The body of a three-jaw air gripper, 1,000 a year, for wet, dusty cells at up to 8 bar. Heights are from the mounting face, in mm.

Jaws: 14 square, corners 5, sliding radially at 39, 120° apart, ends at radius 28 to 32; seal grooves 19×2 behind 17.5×1 mouths. Each bears 300 N, 27 out or 40 aside.

Piston 31.9, stopped at 25; rod 8.94, O-ring 9×1.5; a 21 mm wedge head, dropped in from above, down to 32.2.

Base cover M33×0.5, 30° cone to the bore at 12.6, O-ring bore 33.2, air intake at 3.4 to 6.3; top cap M25×0.5, head 32×1.5, flush at 51.

Three M4 on 44, or M3 from above; dowels 3 H8, 45 apart; M5 ports 12 apart at 9; M3 base ports 15 apart, 20 out, with seats for 3×1.5 O-rings; switch slots 5.5/6.8×5.5; bracket M3s 12 apart at 17; M3 grease and vent ports; M2×3 plugs close the air drillings at the front.

Piston, rod and jaws all run in this part, so it needs hard, true bores. I turn it from 6061-T6 bar at both ends, mill the rest, and hard anodise it 25 µm. The jaw guides are milled to 14.045 mm, and the coat closes them to 14.02. It would also close the two dowel holes, drawn at 3, to 2.975 mm, which is under H8, and the pins would not go in. So I ream these holes to 3 H8 and plug them before anodising; they stay bare inside, where the machine's mounting plate covers them.

A wall 5.2 mm thick divides the cylinder from the wedge chamber and carries the rod seal. A boss under it lengthens the rod guide and stops the piston. The chamber is 21.5 mm across: it just passes the wedge and leaves the guides as long as possible.

Flats at radius 26.5 stay behind the closed jaws, so fingers clear the body.

Scallops between the jaws leave ledges at 33 mm for the M3 heads. Air goes from each M5 port into an upright channel, then through a cross drilling at 3.8 mm to the cover's intake, or at 25.3 mm to the room round the boss.

The part in FreeCAD (millimetres):

```python
"""Housing."""

import math
import FreeCAD as App
import Part
from FreeCAD import Vector

JAW_ANGLES = (-90, 30, 150)
SCALLOP_ANGLES = tuple(a + 60 for a in JAW_ANGLES)
PORT_ANGLE, GREASE_ANGLE = SCALLOP_ANGLES[0], SCALLOP_ANGLES[2]
COARSE = {2: 0.4, 3: 0.5, 4: 0.7, 5: 0.8}  # ISO 261 pitches
COAT = 0.025  # hard anodising of housing and piston; half of it grows outward, so it narrows a bore by this much
DRILL_POINT = 140
BLEND = 0.2  # on the housing's outside edges
BREAK = 0.2  # at the mouths of holes
LEAD = 0.3  # lead-in of fits
SEAL_LEAD = (0.4, 1.1)  # across and along: 20 degrees, from a mouth that is wider than the base cover's O-ring
BODY_D, BODY_H = 58, 51
JAW_FLAT, PORT_FLAT = 26.5, 26
LEDGE_Z = 33
SCALLOP_R, SCALLOP_CENTRE, SCALLOP_FOOT = 27.5, 45, 0.5
SPOT_D, SPOT_FLOOR, SPOT_FOOT, SPOT_EDGE = 8, 16.9, 0.4, 0.15  # spot faces of the vent and grease ports
VENT_M, VENT_THREAD = 3, 3.8  # the tap's lead leaves a run-out in which the plug tightens flush, depth
MOUNT_PCD, MOUNT_M, MOUNT_THREAD = 44, 4, 10  # thread from below
MOUNT_CBORE_D, MOUNT_CBORE_DEPTH = 5.9, 3.2  # for ISO 4762 M3
DOWEL_D, DOWEL_PITCH, DOWEL_DEPTH, DOWEL_DRILL = 3, 45, 6, (2.8, 7)  # reamed 3 H8, then plugged for anodising: the coat would close them by COAT
SLOT_W, SLOT_TOP, SLOT_LIP = 5.5, 28, 2
SLOT_INNER_W, SLOT_DEPTH = 6.8, 5.5  # square inside corners, as the T-slot cutter leaves them
BRACKET_M, BRACKET_PITCH, BRACKET_Z, BRACKET_THREAD, BRACKET_DEPTH = 3, 12, 17, 4.5, 6  # depths
PORT_M, PORT_PITCH, PORT_Z, PORT_THREAD, PORT_DEPTH = 5, 12, 9, 5, 7.8  # depths
CHANNEL_M, CHANNEL_PITCH, CHANNEL_OUT, CHANNEL_THREAD = 3, 15, 20, 4
CHANNEL_SEAT_D, CHANNEL_SEAT_DEPTH = 6, 1.2
OPEN_FEED_Z, CLOSE_FEED_Z = 3.8, 25.3
FEED_M, FEED_THREAD, FEED_DEPTH = 2, 4, 13  # depths
CHANNELS = (  # side, height of the upright channel, height of its cross drilling
    (-CHANNEL_PITCH / 2, PORT_Z + 2, OPEN_FEED_Z),
    (CHANNEL_PITCH / 2, CLOSE_FEED_Z + 1, CLOSE_FEED_Z),
)
JAW_Z = 39
JAW_W = 14
JAW_CORNER = 5
JAW_STROKE = 4
LOST_MOTION = 0.2  # what the play of hook and guide takes of the wedge's travel
JAW_TRAVEL = JAW_STROKE + LOST_MOTION
GUIDE_PLAY = 0.02  # in the anodised guide; the jaws are sorted by size to keep it
GUIDE_W, GUIDE_END = JAW_W + GUIDE_PLAY + COAT, 7.5  # before anodising; the guides end in the wedge chamber
MOUTH_W, MOUTH_DEPTH = 17.5, 1
GLAND_W, GLAND_L = 19, 2  # groove of the jaw seal
SLOPE = 40  # from the centre line
STROKE = JAW_TRAVEL / math.tan(math.radians(SLOPE))
BORE_D, BORE_TOP = 32, 25
CROWN_D, CROWN_TOP, BOSS_D = 31.8, 26.5, 15  # air room round the rod boss
ROD_BORE = 9
ROD_GROOVE_D, ROD_GROOVE_Z, ROD_GROOVE_W = 11.4, 28, 2
CHAMBER_D, CHAMBER_FLOOR = 21.5, 31.7  # only just passes the wedge's head, and leaves the guides their length
RELIEF_W, RELIEF_OVER = 1.1, 0.2  # thread reliefs
PISTON_H = 7.4
PISTON_Z = BORE_TOP - PISTON_H  # open: its top meets the rod boss
CAP_D = 32
CAP_M = 25
CAP_HEAD = 1.5
CAP_RECESS = 5.7
COVER_M, COVER_THREAD_Z, COVER_CONE, COVER_SEAL_BORE = 33, 6.3, 30, 33.2
COVER_TOP = PISTON_Z - STROKE
X_AXIS, Z_AXIS = Vector(1, 0, 0), Vector(0, 0, 1)


def polar(angle, out, side=0, z=0):
    """The point that lies out along a direction, and to its side."""
    c, s = math.cos(math.radians(angle)), math.sin(math.radians(angle))
    return Vector(out * c - side * s, out * s + side * c, z)


def side_plane(angle, out):
    """An upright plane that faces along a direction: x to the right, y up."""
    return App.Placement(polar(angle, out), App.Rotation(Z_AXIS, angle + 90) * App.Rotation(X_AXIS, 90))


def placed(shape, plane, x=0, y=0):
    """A copy of a shape, moved from the origin to a point of a plane."""
    return shape.transformed((plane * App.Placement(Vector(x, y, 0), App.Rotation())).toMatrix())


def corner(width):
    """Corner radius of an outline that runs parallel to the jaw's."""
    return JAW_CORNER + (width - JAW_W) / 2


def tap_drill(m):
    return m - COARSE[m]


def point(d):
    """Length of a drill's point."""
    return d / 2 / math.tan(math.radians(DRILL_POINT / 2))


def cone_length(d):
    """Length of the cover's seat cone, from a diameter down to the bore."""
    return (d - BORE_D) / 2 / math.tan(math.radians(COVER_CONE))


def revolved(outline):
    """A solid of revolution about z, from (diameter, z) corners."""
    points = [Vector(d / 2, 0, z) for d, z in outline]
    return Part.Face(Part.makePolygon(points + points[:1])).revolve(Vector(0, 0, 0), Z_AXIS, 360)


def hole(*steps, mouth=0, flat=False):
    """The room of a stepped hole below z = 0, from (diameter, depth) steps; it ends in the drill's point."""
    d = steps[0][0]
    outline, top = [(0, 0)] + ([(d + 2 * mouth, 0)] if mouth else []), mouth
    for d, depth in steps:
        outline += [(d, -top), (d, -depth)]
        top = depth
    return revolved(outline + [(0, -top - (0 if flat else point(d)))])


def tapped(m, thread, depth):
    return hole((m, thread), (tap_drill(m), depth))


def jaw_outline(width, depth):
    """A rounded square that runs parallel to the jaw's, at a depth below z = 0."""
    half, r = width / 2, corner(width)
    straight, middle = half - r, half - r * (1 - math.sqrt(0.5))
    edges = []
    for a in (0, 90, 180, 270):
        start, end = polar(a, half, -straight, -depth), polar(a, half, straight, -depth)
        edges.append(Part.LineSegment(start, end).toShape())
        edges.append(Part.Arc(end, polar(a, middle, middle, -depth), polar(a, straight, half, -depth)).toShape())
    return Part.Wire(edges)


def slot_outline(width, depth):
    """The sensor slot's outline, at a depth below z = 0; it runs out below the base."""
    half, top = width / 2, SLOT_TOP - SLOT_W / 2
    left, right = Vector(-half, top, -depth), Vector(half, top, -depth)
    sides = Part.makePolygon([left, Vector(-half, -width, -depth), Vector(half, -width, -depth), right])
    return Part.Wire(sides.Edges + [Part.Arc(right, Vector(0, top + half, -depth), left).toShape()])


COVER_RELIEF_D, CAP_RELIEF_D = COVER_M + RELIEF_OVER, CAP_M + RELIEF_OVER
COVER_RELIEF_TOP = COVER_TOP - cone_length(COVER_RELIEF_D)
CAP_SEAT_Z, CAP_FLOOR = BODY_H - CAP_HEAD, BODY_H - CAP_RECESS
HOUSING_INSIDE = [
    (0, 0), (COVER_SEAL_BORE + 2 * SEAL_LEAD[0], 0), (COVER_SEAL_BORE, SEAL_LEAD[1]), (COVER_SEAL_BORE, COVER_THREAD_Z - LEAD), (COVER_M, COVER_THREAD_Z - LEAD / 2),
    (COVER_M, COVER_RELIEF_TOP - RELIEF_W), (COVER_RELIEF_D, COVER_RELIEF_TOP - RELIEF_W), (COVER_RELIEF_D, COVER_RELIEF_TOP),
    (BORE_D, COVER_TOP), (BORE_D, BORE_TOP), (CROWN_D, BORE_TOP), (CROWN_D, CROWN_TOP), (BOSS_D, CROWN_TOP), (BOSS_D, BORE_TOP),
    (ROD_BORE + 2 * LEAD, BORE_TOP), (ROD_BORE, BORE_TOP + LEAD),
    (ROD_BORE, ROD_GROOVE_Z), (ROD_GROOVE_D, ROD_GROOVE_Z), (ROD_GROOVE_D, ROD_GROOVE_Z + ROD_GROOVE_W), (ROD_BORE, ROD_GROOVE_Z + ROD_GROOVE_W),
    (ROD_BORE, CHAMBER_FLOOR - LEAD), (ROD_BORE + 2 * LEAD, CHAMBER_FLOOR), (CHAMBER_D, CHAMBER_FLOOR), (CHAMBER_D, CAP_FLOOR - LEAD),
    (CHAMBER_D + 2 * LEAD, CAP_FLOOR), (CAP_RELIEF_D, CAP_FLOOR), (CAP_RELIEF_D, CAP_FLOOR + RELIEF_W), (CAP_M, CAP_FLOOR + RELIEF_W),
    (CAP_M, CAP_SEAT_Z - LEAD), (CAP_M + 2 * LEAD, CAP_SEAT_Z), (CAP_D, CAP_SEAT_Z), (CAP_D, BODY_H - BREAK / 2), (CAP_D + BREAK, BODY_H), (0, BODY_H),
]


def cutter(d, corner_r):
    """The room that a bull mill leaves, standing on z = 0."""
    room = Part.makeCylinder(d / 2, BODY_H)
    return room.makeFillet(corner_r, [e for e in room.Edges if e.CenterOfMass.z < 1e-3])


# Round body with its flats, counterclockwise
flats = sorted([(a, JAW_FLAT) for a in JAW_ANGLES] + [(PORT_ANGLE, PORT_FLAT)])
chords = []
for angle, out in flats:
    half = math.sqrt((BODY_D / 2) ** 2 - out ** 2)
    chords.append((polar(angle, out, -half), polar(angle, out, half)))
outline = []
for (start, end), (following, _) in zip(chords, chords[1:] + chords[:1]):
    middle = (end + following).normalize() * (BODY_D / 2)
    outline += [Part.LineSegment(start, end).toShape(), Part.Arc(end, middle, following).toShape()]
housing = Part.Face(Part.Wire(outline)).extrude(Vector(0, 0, BODY_H))

scallop = cutter(2 * SCALLOP_R, SCALLOP_FOOT)
housing = housing.cut([
    placed(scallop, App.Placement(polar(a, SCALLOP_CENTRE, 0, LEDGE_Z), App.Rotation(Z_AXIS, a))) for a in SCALLOP_ANGLES
])


def is_foot(e):
    """Whether an edge bounds the rounded foot of a scallop."""
    return isinstance(e.Curve, Part.Circle) and e.Curve.Radius < BODY_D / 2 - 1 and e.CenterOfMass.z < LEDGE_Z + 1


def is_lower_upright(e):
    return 1 < e.CenterOfMass.z < LEDGE_Z - 1


housing = housing.makeFillet(BLEND, [e for e in housing.Edges if not is_foot(e) and not is_lower_upright(e)])

# Cylinder, rod guide, wedge chamber and the seats of both covers; the seam lies towards a jaw guide
housing = housing.cut(revolved(HOUSING_INSIDE).rotated(Vector(0, 0, 0), Z_AXIS, JAW_ANGLES[1]))

for angle in JAW_ANGLES:
    flat = side_plane(angle, JAW_FLAT)
    rooms = []
    # Jaw guide, its mouth, the seal's groove and the lead-in behind it
    for width, start, end in ((GUIDE_W, 0, JAW_FLAT - GUIDE_END), (MOUTH_W, 0, MOUTH_DEPTH), (GLAND_W, MOUTH_DEPTH, MOUTH_DEPTH + GLAND_L)):
        room = Part.Face(jaw_outline(width, end)).extrude(Vector(0, 0, end - start))
        rooms.append(placed(room, flat, 0, JAW_Z))
    lead_in = Part.makeLoft([
        jaw_outline(GUIDE_W + 2 * LEAD, MOUTH_DEPTH + GLAND_L),
        jaw_outline(GUIDE_W - 2 * LEAD, MOUTH_DEPTH + GLAND_L + 2 * LEAD),
    ], True, True)
    rooms.append(placed(lead_in, flat, 0, JAW_Z))
    # Sensor slot, open at the base
    for width, start, end in ((SLOT_W, 0, SLOT_LIP), (SLOT_INNER_W, SLOT_LIP, SLOT_DEPTH)):
        room = Part.Face(slot_outline(width, end)).extrude(Vector(0, 0, end - start))
        rooms.append(placed(room, flat))
    for room in rooms:
        housing = housing.cut(room)
    mouths = []
    for e in housing.Edges:
        p = flat.inverse().multVec(e.CenterOfMass)
        if abs(p.z) < 1e-4 and abs(p.x) < MOUTH_W / 2 + 0.1 and 1 < p.y < BODY_H - 1:
            mouths.append(e)
    housing = housing.makeFillet(BLEND, mouths)
    bracket_hole = tapped(BRACKET_M, BRACKET_THREAD, BRACKET_DEPTH)
    housing = housing.cut([placed(bracket_hole, flat, x, BRACKET_Z) for x in (-BRACKET_PITCH / 2, BRACKET_PITCH / 2)])

# Mounting holes: counterbored from the ledges, tapped from below
mount_hole = hole((MOUNT_CBORE_D, MOUNT_CBORE_DEPTH), (tap_drill(MOUNT_M), LEDGE_Z - MOUNT_THREAD), (MOUNT_M, LEDGE_Z), mouth=BREAK / 2, flat=True)
housing = housing.cut([mount_hole.translated(polar(a, MOUNT_PCD / 2, 0, LEDGE_Z)) for a in SCALLOP_ANGLES])
base = App.Placement(Vector(0, 0, 0), App.Rotation(Z_AXIS, PORT_ANGLE + 90) * App.Rotation(X_AXIS, 180))
dowel_hole = hole((DOWEL_D, DOWEL_DEPTH), DOWEL_DRILL, mouth=LEAD)
housing = housing.cut([placed(dowel_hole, base, x) for x in (-DOWEL_PITCH / 2, DOWEL_PITCH / 2)])

# Air: each front port meets a channel from the base, and a cross drilling leads on to the cylinder
front = side_plane(PORT_ANGLE, PORT_FLAT)
port = tapped(PORT_M, PORT_THREAD, PORT_DEPTH)
housing = housing.cut([placed(port, front, x, PORT_Z) for x in (-PORT_PITCH / 2, PORT_PITCH / 2)])
for side, height, feed_z in CHANNELS:
    channel = hole((CHANNEL_SEAT_D, CHANNEL_SEAT_DEPTH), (CHANNEL_M, CHANNEL_THREAD), (tap_drill(CHANNEL_M), height))
    housing = housing.cut(placed(channel, base, side, CHANNEL_OUT))
    housing = housing.cut(placed(tapped(FEED_M, FEED_THREAD, FEED_DEPTH), front, side, feed_z))

# Vent and grease ports into the wedge chamber
for angle in (PORT_ANGLE, GREASE_ANGLE):
    spot = side_plane(angle, SPOT_FLOOR) * App.Placement(Vector(0, JAW_Z, 0), App.Rotation())
    housing = housing.cut(placed(cutter(SPOT_D, SPOT_FOOT), spot))
    rim = []
    for e in housing.Edges:
        if e.Degenerated:  # the tip of a drill's point has no curve
            continue
        p = spot.inverse().multVec(e.CenterOfMass)
        if math.hypot(p.x, p.y) < SPOT_D / 2 + 0.1 and 0 < p.z < 1 and isinstance(e.Curve, Part.BSplineCurve):
            rim.append(e)
    housing = housing.makeFillet(SPOT_EDGE, rim)
    housing = housing.cut(placed(tapped(VENT_M, VENT_THREAD, SPOT_FLOOR - CHAMBER_D / 2 + 1), spot))

result = housing
Part.show(result)
```
